- Presses on both rear tyres of a toy pram at once when the parking brake is on.
- Positions count from the pram's middle plane.
- Tyres: solid rubber, 20 mm wide, centred at 175 mm on either side.
- It is carried by two steel arms, 3 mm thick, with their inner faces at 108.5 mm. They are welded to it and swing it.
- Each tyre pushes back with about 30 N. The bite into the rubber is only about 1 mm, so the ends may not give more than half of that.
- Released, it comes near the front tyres, whose tread is then about 9.7 mm from its centre line.
- Low over wet ground, within reach of small hands.
- 2,000 a year.

Stiffness sets the size. The load hangs 65 mm outside each arm, and the 220 mm between the arms bends too. In 8 mm round steel the ends give about 0.4 mm: 0.07 from the overhang and 0.34 from the middle. Deflection goes with the fourth power of the diameter, so 7 mm would give 0.7 and lose most of the bite.

Stress is no concern: 30 · 63.5 / 50.3 = 38 MPa at the arm's face, so plain mild steel bar will do. A round bar also meets the tread the same way at any angle of the arms, and leaves over 5 mm to the front tyres when released.

It is 370 mm long, ending level with the tyres' outer faces. The ends have 0.7 mm chamfers, which help it into the arms and leave no sharp edge. It is zinc-plated after welding.

CAD program (CadQuery, mm):

```python
"""Brake bar."""

import cadquery as cq

TYRE_D = 20
REAR_Y = 175
AXLE_D = 8
END_CHAMFER = 0.7
BAR_L = 2 * REAR_Y + TYRE_D


def shaft(d, length):
    """A turned rod, alike at both ends: diameter and length from its middle."""
    return (
        cq.Workplane("XY")
        .circle(d / 2)
        .extrude(length)
        .faces(">Z")
        .edges()
        .chamfer(END_CHAMFER)
        .mirror("XY", union=True)
    )


result = shaft(AXLE_D, BAR_L / 2)
```
